Design the clear body of a sealed box for 25 wafers, 300 × 0.775. It is washed, and ships at −20 to 60 °C. 30,000 a year.

Millimetres from the wafer axis on the port plane; y toward the door, z up.
- Shut wafers: centre y −1.67, z 46.3 to 286.3, pitch 10, lifted 1.9 off their shelves; 3.5 N backward each.
- Door: 365 × 307, R20, sides 3°, face y 166, centre z 166.5; seal plane y 139.5.
- Four latch bars: 38 wide, x ±129, front face y 161.8, reaching 9.5 past the door.
- Shelf walls, placed first: backs through (128, −92), (155, −39), (157, 99); z 36 to 292.
- Hoist foot: x ±103, y −30 to 41, top z 313; 160 N up. Slides on from the back; its body's back wall, at y −50, is caught at x ±34.
- Handles: grooves at z 100.5 and 236.5, y −39 to 27; 80 N each. Slide on from the back; a barb on each one's tab is caught at y 92, x ±184.8 to ±186.5, z 89 to 101.
- Base plate: 12.4 wide sockets at y ±70, the front one 2 longer; catches at (±146, −66), (±161, 57), z 9.

The wafers must be seen and the box must take knocks in the cold, so the body is clear polycarbonate. At this volume it is one injection moulding with a 3.5 wall. The core leaves through the door opening, so roof, floor and sides widen toward the door. The wall is moulded over the shelf walls and fills the grooves in their backs.

Two columns of teeth at ±23.5° form the rear grooves. Their 55° lower flanks turn 1.33 of radial push into the 1.9 lift. Their 65° upper flanks leave room to lift an open wafer out.

The frame has a flat ledge for the seal and four windows 41 wide for the latch bars. Roof rails hook over the hoist foot with lips 6 wide and 2.6 thick. At 80 N a side, taken at the lip's edge over 63 of length, that is about 7 MPa. T rails carry the handles, two hollow dowels place the base plate, and windows in the side skirts hold its catches. Ticks on the curved back window mark the slots.

The model, in CadQuery:

```python
"""Shell."""

import cadquery as cq
from math import copysign, cos, hypot, radians, sin, sqrt, tan

DRAFT = 0.6
LEAN = tan(radians(DRAFT))
PLAY, FIT = 0.25, 0.2  # a side: of catches, and of what runs or slides
WAFER_D, WAFER_T, SLOTS, PITCH, FIRST_SHELF = 300, 0.775, 25, 10, 44
LIFT, GROOVE_ANGLE, TOOTH = 1.9, 23.5, 2.4  # the teeth reach in so far over a seated rim
FLANK = 55
UPPER_FLANK = 65
SEAT_R = WAFER_D / 2 + LIFT / tan(radians(FLANK)) + FIT
SHELVES = [FIRST_SHELF + PITCH * k for k in range(SLOTS)]
LEVELS = [z + LIFT + WAFER_T / 2 for z in SHELVES]
MID, FACE_Y, DOOR_W, DOOR_H, DOOR_R, DOOR_DRAFT = 166.5, 166, 365, 307, 20, 3
DOOR = cq.Plane((0, FACE_Y, MID), (1, 0, 0), (0, 1, 0))
KEY_X = 129
WALL, BACK_Y, BACK_HALF, ROOF_SLOPE, EDGE_R = 3.5, -168, 136.5, 1.2, 5
GROOVE_R = SEAT_R + 0.1  # the wall at the roots of the V grooves
SIDE = [(121, BACK_Y, 14), (128.5, -96, 6), (158, -40, 8), (160, 101, 6), (167.5, 116, 8), (168.2, FACE_Y)]
SHOULDER, SHOULDER_H = [(131, -100), (149, -29, 12), (150.5, 90, 12), (173, 118)], 8.5
WINDOW_Y, WINDOW_R, WINDOW_X, CHANNEL_X, FOOT_X = -162.5, 230, (49, -153, 6), (52, 74), 76
FRAME_W, FRAME_H, FRAME_R, FRAME_GAP, LEDGE, RIM_T = 388, 333, 30, 1, -26.5, 3.3
RIB_Z, RIB_Y, RIB_X = 58.5, 27, 186  # the ribs' ends stop the handle
GRIP_RAIL_Z, GRIP_RAIL_Y, GRIP_RAIL_X = (100.5, 236.5), (-38, 27), 168
ROOF_RAIL_Y, WING_X, WING_Z, RAMP_X, RAMP_H = (-22, 46), 103, 313, 34, 3
SKIRT_Z, SKIRT_T, SKIRT_TOP, SKIRT_SLANT, SKIRT_Y = 3, 3, 34, 10, (-120, 150)
SKIRT_EDGE = [(FRAME_W / 2, 149, 2), (FRAME_W / 2, -82, 28), (135, -115)]
PADS_X, PADS_Z, PAD_GAP = 60, 123, 0.3  # centre the door in its frame
SKIRT_WINDOWS, GUSSETS, SKIRT_HOLE = (-60, 63), (-79, 42), (186, -2)
TICK_X = 35
SUPPORT_Z, SUPPORT_Y, SUPPORT_T, SHELF_TIP, SHELF_T = (36, 292), (-92, 99), 3.6, 126.6, 2.8
REST_Y, REST_W, REST_H = 70, 5, 0.6  # a wafer's rim lies on two rests a side
STOP_Y, STOP_R, STOP_H, CAP_T = (60, 80), 151.2, 0.7, 1.8  # front stops, and a cap over the top slot
PEDESTAL = (104, 100)
WING_FRONT = 41
WING_SWEEP = 3
HANDLE_X = 159.5
TAB_X = 186.5
TAB_TOP = 104
CATCH_Y = 92
BASE_Z = 9
FOOT_Z = 1.5  # the lowest faces: on the pins, the box clears the port's deck by this
DOWELS = (-70, 70)
DOWEL_D = 12
ARM_Z = -7.8
ARM_T = 3.6
TIP_W = 38


def at_x(x):
    """The plane at x on which u is y and v is z."""
    return cq.Plane.named("YZ", (x, 0, 0))


def across(y):
    """The plane at y on which u is x and v is z."""
    return cq.Plane.named("XZ", (0, y, 0))


def at_z(z):
    return cq.Plane.named("XY", (0, 0, z))


def raised(plane, height):
    return cq.Plane(plane.origin + plane.zDir * height, plane.xDir, plane.zDir)


def above(plane):
    """All that lies above the plane."""
    return cq.Workplane(plane).rect(1000, 1000).extrude(1000)


def outline(points, plane=cq.Plane.named("XY")):
    """A face through (u, v) or (u, v, corner radius)."""
    face = cq.Face.makeFromWires(cq.Wire.makePolygon([cq.Vector(*p[:2]) for p in points], close=True))
    for p in points:
        if len(p) > 2:
            corner = min(face.Vertices(), key=lambda v: (v.Center() - cq.Vector(*p[:2])).Length)
            face = face.fillet2D(p[2], [corner])
    return cq.Workplane(plane).newObject([face.moved(cq.Location(plane))])


def both(half):
    """The right half of an outline, and its mirror image."""
    return half + [(-p[0], *p[1:]) for p in reversed(half) if p[0]]


def heading(a, b):
    length = hypot(b[0] - a[0], b[1] - a[1])
    return (b[0] - a[0]) / length, (b[1] - a[1]) / length


def grown(points, amount):
    """The points of an outline whose sides have moved out by amount."""
    after, before = points[1:] + points[:1], points[-1:] + points[:-1]
    turn = copysign(1, sum(p[0] * q[1] - q[0] * p[1] for p, q in zip(points, after)))
    moved = []
    for a, p, b in zip(before, points, after):
        (ux, uy), (vx, vy) = heading(a, p), heading(p, b)
        k = turn * amount / (1 + ux * vx + uy * vy)
        bend = copysign(1, turn * (ux * vy - uy * vx))
        moved.append((p[0] + k * (uy + vy), p[1] - k * (ux + vx), *[r + bend * amount for r in p[2:]]))
    return moved


def loft(sections, ruled=False):
    return cq.Workplane(obj=cq.Solid.makeLoft([s.val().outerWire() for s in sections], ruled))


def drafted(points, plane, depth, draft):
    """An extruded outline that narrows by the draft angle."""
    end = grown(points, -abs(depth) * tan(radians(draft)))
    return loft([outline(points, plane), outline(end, raised(plane, depth))])


def corners(u, v, r=0):
    """A rectangle between u[0], u[1] and v[0], v[1]."""
    radius = (r,) if r else ()
    return [(u[0], v[0], *radius), (u[1], v[0], *radius), (u[1], v[1], *radius), (u[0], v[1], *radius)]


def block(plane, u, v, depth, draft=DRAFT, r=0):
    """A drafted block that stands on the plane, between u[0], u[1] and v[0], v[1]."""
    return drafted(corners(u, v, r), plane, depth, draft)


def joined(parts):
    """All the parts as one."""
    first, *rest = [solid for part in parts for solid in part.solids().vals()]
    return cq.Workplane(obj=first.fuse(*rest).clean())


def about(middle, width):
    return middle - width / 2, middle + width / 2


def door_line(inset, z, draft=0):
    """The door's outline, drawn in by inset, at depth z."""
    inset -= z * tan(radians(draft))
    return outline(corners(about(0, DOOR_W - 2 * inset), about(0, DOOR_H - 2 * inset), DOOR_R - inset), raised(DOOR, z))


def roof(y):
    return MID + BACK_HALF + (y - BACK_Y) * tan(radians(ROOF_SLOPE))


def floor(y):
    return 2 * MID - roof(y)


ROOF = cq.Plane((0, 0, roof(0)), (1, 0, 0), (0, -tan(radians(ROOF_SLOPE)), 1))


def side_x(y):
    (x0, y0, *_), (x1, y1, *_) = next(pair for pair in zip(SIDE, SIDE[1:]) if y <= pair[1][1])
    return x0 + (x1 - x0) * (y - y0) / (y1 - y0)


def side_line(y0, y1, shift=0):
    """The side wall's outer face between y0 and y1, moved out by shift."""
    return [(side_x(y) + shift, y) for y in (y0, *[p[1] for p in SIDE if y0 < p[1] < y1], y1)]


def skirt_shift(z):
    """How far the skirt's inner face lies outside the side wall."""
    return (SKIRT_TOP - z) * tan(radians(SKIRT_SLANT)) - SKIRT_T - 0.8


def shell_body(inset, front):
    """The shell behind its door frame: window, two channels, two feet, and sides that open toward the door."""
    a = radians(GROOVE_ANGLE)
    channel = [(x, (x * sin(a) - GROOVE_R - WALL) / cos(a), 3) for x in CHANNEL_X]
    half = [(0, WINDOW_Y, WINDOW_R), WINDOW_X, *channel, (FOOT_X, BACK_Y, 6), *SIDE]
    back = BACK_Y - 1
    wedge = [(back, floor(back) + inset), (front, floor(front) + inset), (front, roof(front) - inset), (back, roof(back) - inset)]
    body = (
        outline(grown(both(half), -inset))
        .extrude(2 * MID)
        .intersect(outline(wedge, at_x(0)).extrude(FRAME_W, both=True))
    )
    for s in (1, -1):  # a shoulder over each wafer support
        shoulder = [(s * x, *rest) for x, *rest in [*SHOULDER, (FRAME_W, 118), (FRAME_W, -100)]]
        body = body.cut(drafted(grown(shoulder, inset), raised(ROOF, -SHOULDER_H - inset), 2 * SHOULDER_H, -3))
    lids = body.faces().filter(lambda f: abs(f.normalAt().z) > 0.9 and f.Area() > WAFER_D**2 / 2)
    return lids.edges().filter(lambda e: e.Center().y < front - 0.01).fillet(EDGE_R - inset)


def door_opening(gap=FRAME_GAP):
    return loft([door_line(-gap, z, DOOR_DRAFT) for z in (LEDGE, 1)])


def door_pads():
    bars = []
    for s in (1, -1):
        bars.append(block(DOOR, about(s * PADS_X, 12), about(0, FRAME_H), LEDGE, -1))
        bars.append(block(DOOR, about(0, FRAME_W), about(s * PADS_Z, 12), LEDGE, -1))
    return joined(bars).intersect(door_opening(FRAME_GAP + 1)).cut(door_opening(PAD_GAP))


def grip_rail():
    """The T rail that a handle slides on; it widens toward the door."""
    sections = []
    for y in (GRIP_RAIL_Y[0], GRIP_RAIL_Y[1] + 1):
        g = (y - GRIP_RAIL_Y[0]) * LEAN
        root, neck, top = side_x(0) - 2.5, GRIP_RAIL_X - 2.5 - g, GRIP_RAIL_X + g
        half = [(root, 1.3 + g), (neck, 1.3 + g), (neck, 3.3 + g), (top, 3.3 + g)]
        sections.append(outline(half + [(x, -z) for x, z in reversed(half)], across(y)))
    return loft(sections)


GRIP_RAIL_END = cq.Plane((HANDLE_X, GRIP_RAIL_Y[1], 0), (0, 0, 1), (0.05, 1, 0))
ROOF_RAIL_END = cq.Plane((0, ROOF_RAIL_Y[1], WING_Z), (1, 0, 0), (0, 1, 0.05))


def shell_quarter():
    """What stands on each quarter of the shell: side rib, latch pocket and guide pad."""
    wall_x, wall_z = DOOR_W / 2 + FRAME_GAP + 1.5, MID + DOOR_H / 2 + FRAME_GAP + 1.5
    edge = [(0, RIB_Y), (HANDLE_X - 2, RIB_Y), (RIB_X, RIB_Y + 1.1), (FRAME_W / 2, FACE_Y - RIM_T), (FRAME_W / 2, FACE_Y), (0, FACE_Y)]
    return (
        block(at_x(side_x(0) - 2), (RIB_Y - 2, FACE_Y + 5), about(MID + RIB_Z, 3.8), 45)
        .intersect(outline(edge).extrude(2 * MID))
        .union(block(at_z(wall_z - 1), about(KEY_X, 61), (FACE_Y - 19, FACE_Y - 1), 9.5, 1, r=2))
        .cut(block(at_z(wall_z - 2), about(KEY_X, 54.5), (FACE_Y - 15.8, FACE_Y), 12, -1))
        .union(block(at_x(wall_x - 1), (FACE_Y - 21, FACE_Y - 1), about(MID + PADS_Z, 21), 5.5, 2))
        .cut(block(at_x(wall_x + 1.5), (FACE_Y - 18.5, FACE_Y), about(MID + PADS_Z, 16), 5, -2))
    )


def skirt():
    """The conveyor rail under the right side, with the windows that the base plate snaps into."""
    webs = []
    for z in (SKIRT_Z, SKIRT_TOP):
        web = side_line(*SKIRT_Y, skirt_shift(z)) + side_line(*SKIRT_Y, skirt_shift(z) + SKIRT_T)[::-1]
        webs.append(outline(web, at_z(z)))
    end = [(126, SKIRT_TOP + 1), (131, SKIRT_Z + SKIRT_T + 0.5), (FACE_Y, SKIRT_Z + SKIRT_T + 0.5), (FACE_Y, SKIRT_TOP + 1)]
    p = loft(webs).cut(outline(end, at_x(0)).extrude(FRAME_W))
    root = side_line(SKIRT_Y[0] + 2, SKIRT_Y[1] - 0.2, skirt_shift(SKIRT_Z) + 1.5)
    flange = (
        outline(root + SKIRT_EDGE, at_z(SKIRT_Z))
        .extrude(5)
        .cut(above(cq.Plane((FRAME_W / 2, 0, SKIRT_Z + SKIRT_T), (0, 1, 0), (LEAN, 0, 1))))
        .cut(cq.Workplane(obj=cq.Solid.makeCone(4.5, 4.2, 6, cq.Vector(*SKIRT_HOLE, SKIRT_Z))))
    )
    p = p.union(flange)
    for y in GUSSETS:
        x, top = side_x(y), floor(y)
        gusset = [(x + skirt_shift(SKIRT_Z + 1) + 1.5, SKIRT_Z + 1), (185, SKIRT_Z + 1), (185, SKIRT_Z + 3), (x + skirt_shift(top) + 1.5, top)]
        p = p.union(
            block(at_x(x - 5), about(y, 2.8), (0, 40), 45)
            .intersect(outline(gusset, across(y)).extrude(5, both=True))
        )
    for y in SKIRT_WINDOWS:
        p = p.cut(block(at_x(side_x(y) - 12), about(y, 30), (BASE_Z - 0.15, 22), 26, -DRAFT))
    return p


def shell_side():
    """What stands on each side of the shell."""
    quarter = shell_quarter()
    rails = joined([grip_rail().translate((0, 0, z)) for z in GRIP_RAIL_Z]).cut(above(GRIP_RAIL_END))
    p = joined([rails, quarter, quarter.mirror("XY", (0, 0, MID)), skirt()])
    # lug for a hand opener
    x = DOOR_W / 2 + FRAME_GAP + 2
    p = p.union(block(at_x(x), (FACE_Y - 12, FACE_Y - 2), about(MID, 37), FRAME_W / 2 - x, 2))
    p = p.cut(block(at_x(x + 2), (FACE_Y - 9.4, FACE_Y - 4.6), about(MID, 32), 8, -2))
    # catch for the handle's tab
    x = side_x(CATCH_Y) - 2
    p = p.union(block(at_x(x), (CATCH_Y - 3.2, CATCH_Y), (TAB_TOP - 16, MID - RIB_Z), TAB_X - PLAY - x))
    # rail, stop and catch ramp of the hoist foot
    sections = []
    for y in (ROOF_RAIL_Y[0], ROOF_RAIL_Y[1] + 1):
        g, x, z = (y - ROOF_RAIL_Y[0]) * LEAN, WING_X + PLAY, WING_Z + 0.3
        rail = [(x - g, roof(y) - 1), (x + 2.6 + g, roof(y) - 1), (x + 2.6 + g, z + 2.6 + g), (x - 6 - g, z + 2.6 + g), (x - 6 - g, z - g), (x - g, z - g)]
        sections.append(outline(rail, across(y)))
    p = p.union(loft(sections).cut(above(ROOF_RAIL_END)))
    tip, sweep = WING_X - (WING_FRONT - ROOF_RAIL_Y[0]) * LEAN, radians(WING_SWEEP)
    wing_edge = cq.Plane((tip, WING_FRONT, roof(WING_FRONT) - 1), (cos(sweep), sin(sweep), 0), (0, 0, 1))
    p = p.union(block(wing_edge, (-46, -17), (0.1, 3.1), 8.5))
    y = -PEDESTAL[1] / 2 - PLAY
    ramp = [(-135, roof(-135) - 0.1), (y, roof(y) - 1), (y, roof(y) + RAMP_H)]
    return p.union(outline(ramp, at_x(RAMP_X)).extrude(1.25, both=True))


def door_frame():
    """Ledge, wall and rim, with a window for each latch tip."""
    out, top = -FRAME_GAP - WALL, FACE_Y + ARM_Z + ARM_T
    rim = corners(about(0, FRAME_W), about(-FOOT_Z / 2, FRAME_H - FOOT_Z), FRAME_R)
    sections = [door_line(-2, -RIM_T - 0.5), outline(rim, raised(DOOR, -RIM_T)), outline(rim, DOOR)]
    steps = [door_line(17, LEDGE - WALL - 1.2), door_line(out, LEDGE - WALL + 0.3, DOOR_DRAFT), door_line(out, 0)]
    p = (
        loft(sections, ruled=True)
        .cut(cq.Workplane(DOOR).box(2 * FRAME_W, 2 * RIB_Z, 20))
        .union(loft(steps, ruled=True))
    )
    for s in (1, -1):
        wall = cq.Plane((0, 0, MID + s * DOOR_H / 2), (s, 0, 0), (0, 0, s))
        for x in (-KEY_X, KEY_X):
            p = p.cut(block(wall, about(x, TIP_W + 3), (top - 5.5, top), 7, -DRAFT))
    return p


def rear_tooth():
    """Stands between the wafer at z = 0 and the next. Its crest lies higher than the shelves let a rim rise, so no wafer changes its slot."""
    reach = (SEAT_R - GROOVE_R - 0.05, TOOTH)
    under = [(d - SEAT_R, WAFER_T / 2 + d * tan(radians(UPPER_FLANK))) for d in reach]
    over = [(d - SEAT_R, PITCH - WAFER_T / 2 - d * tan(radians(FLANK))) for d in reach]
    plan = both([(8.8, -SEAT_R - 0.5), (4, 3 - SEAT_R)])
    return outline(under + over[::-1], at_x(0)).extrude(10, both=True).intersect(outline(plan).extrude(PITCH))


def support_back(shift=0):
    """The face of the right wafer support that lies in the shell's wall."""
    (x0, y0), (x1, y1), (x2, y2) = side_line(*SUPPORT_Y, -WALL + 0.3)
    return [(x0 + shift, y0), (x1 + shift, y1 + 0.8), (x2 + shift, y2)]


SLOT_MIDDLES = [z - REST_H + (PITCH - SHELF_T) / 2 for z in SHELVES]


def ledge(y, z, x):
    """A bar that tapers from the support's wall toward the wafers' axis; it spans y[0], y[1] and z[0], z[1] at x."""
    wall = side_x(SUPPORT_Y[1])
    grow = (wall - x) * LEAN
    return block(at_x(wall), (y[0] - grow, y[1] + grow), (z[0] - grow, z[1] + grow), SHELF_TIP - 1 - wall)


def shelf():
    """A shelf with two rests, whose tops are at z = 0, and a ramped stop just outside the wafer's rim."""
    rim = sqrt((WAFER_D / 2) ** 2 - (REST_Y - REST_W / 2) ** 2)
    cone = cq.Workplane(obj=cq.Solid.makeCone(STOP_R - 3, STOP_R + 3, 6, cq.Vector(0, 0, -3)))
    stop = ledge(STOP_Y, (-2, STOP_H), rim).cut(cone)
    rests = [ledge(about(y, REST_W), (-2, 0), rim) for y in (-REST_Y, REST_Y)]
    return joined([stop, *rests, ledge(about(0, WAFER_D), (-REST_H - SHELF_T, -REST_H), WAFER_D / 2)])


def support_blank():
    back, inner = support_back(), support_back(-SUPPORT_T - 0.3)
    nose = [(SHELF_TIP, SUPPORT_Y[0]), (SHELF_TIP + 0.1, SUPPORT_Y[0] + 6.5)]
    back[0] = (back[0][0] + 0.6, back[0][1])
    cap = SUPPORT_Z[1] - 0.2
    middle = support_back(-2)
    plan = [(SHELF_TIP + 0.15, nose[1][1] - 1), (middle[0][0] + 4, nose[1][1] + 1), *middle[1:], (inner[2][0] + 0.3, SUPPORT_Y[1]), (SHELF_TIP + 2, STOP_Y[1] + 4, 5)]
    wall = outline(back + inner[:0:-1] + nose[::-1], at_z(SUPPORT_Z[0])).extrude(SUPPORT_Z[1] - SUPPORT_Z[0])
    one = shelf()
    shelves = [one.translate((0, 0, z)) for z in SHELVES]
    notches = (
        cq.Workplane(across(SUPPORT_Y[1]))
        .pushPoints([(WAFER_D / 2, z) for z in SLOT_MIDDLES[:-1]])
        .box(30, 3.6, 7)
    )
    return (
        joined([*shelves, ledge(about(0, WAFER_D), (cap - CAP_T, cap), WAFER_D / 2)])
        .intersect(outline(plan).extrude(2 * MID))
        .union(wall)
        .cut(notches)
    )


def support_grooves():
    (x0, y0), bend, (x2, y2) = support_back()
    stations = [(x0 + 3.2, y0 + 6), bend, (x2, y2 - 6)]
    waves = [
        cq.Workplane(across(y))
        .spline([(x + 0.2, -4.6), (x - 1.7, 0), (x + 0.2, 4.6)], tangents=[(-0.25, 1), (0.25, 1)])
        .lineTo(x + 1, 4.6)
        .lineTo(x + 1, -4.6)
        .close()
        .wires()
        .val()
        for x, y in stations
    ]
    rib = cq.Workplane(obj=cq.Solid.makeLoft(waves, True))
    return [rib.translate((0, 0, z)) for z in SLOT_MIDDLES]


def columns(part):
    """The part at every level of the two rear columns."""
    turned = [part.rotate((0, 0, 0), (0, 0, 1), turn) for turn in (-GROOVE_ANGLE, GROOVE_ANGLE)]
    return [t.translate((0, 0, z)) for z in [LEVELS[0] - PITCH, *LEVELS] for t in turned]


side, support, ribs, tooth = shell_side(), support_blank(), support_grooves(), rear_tooth()
hollow = block(cq.Plane((0, -GROOVE_R - WALL - 0.1, 0), (1, 0, 0), (0, 1, 0)), about(0, 12), about(0, 6), 3.3, 30)
hollow = hollow.translate((0, 0, PITCH / 2 + 0.5))

p = shell_body(0, FACE_Y + LEDGE - 1)

# two scales of slot ticks on the window, every fifth one long
centre = WINDOW_Y + WINDOW_R * hypot(1, (WINDOW_X[1] - WINDOW_Y) / WINDOW_X[0])
long_ticks = SHELVES[4::5]
for s in (1, -1):
    angle = s * TICK_X / WINDOW_R
    window = cq.Plane((0, centre, 0), (cos(angle), sin(angle), 0), (sin(angle), -cos(angle), 0))
    ticks = (
        cq.Workplane(raised(window, WINDOW_R - 0.35))
        .pushPoints([(s * 2.5, z) for z in SHELVES if z not in long_ticks])
        .rect(5, 1)
        .pushPoints([(0, z) for z in long_ticks])
        .rect(10, 1)
        .extrude(1)
    )
    p = p.cut(ticks)

# hollow dowels for the base plate
for y in DOWELS:
    top, down = cq.Vector(0, y, floor(y) + 1), cq.Vector(0, 0, -1)
    pin = cq.Solid.makeCone(DOWEL_D / 2, DOWEL_D / 2 - 7 * LEAN, 7, top, down)
    bore = cq.Solid.makeCone(DOWEL_D / 2 - 2.2, DOWEL_D / 2 - 2.2 + 7 * LEAN, 7, top, down)
    p = p.union(cq.Workplane(obj=pin).cut(cq.Workplane(obj=bore)))

p = joined([p, door_frame(), side, side.mirror("YZ")])

# the wall is moulded over the wafer supports, and fills their grooves
tools = [shell_body(WALL, FACE_Y + LEDGE + 1), door_opening(), support, support.mirror("YZ"), *columns(hollow)]
p = cq.Workplane(obj=p.val().cut(*[tool.val() for tool in tools]).clean())

# the flanks of two columns of hollow teeth form a V groove for each wafer
p = joined([p, door_pads(), *ribs, *[rib.mirror("YZ") for rib in ribs], *columns(tooth)])

result = p
```
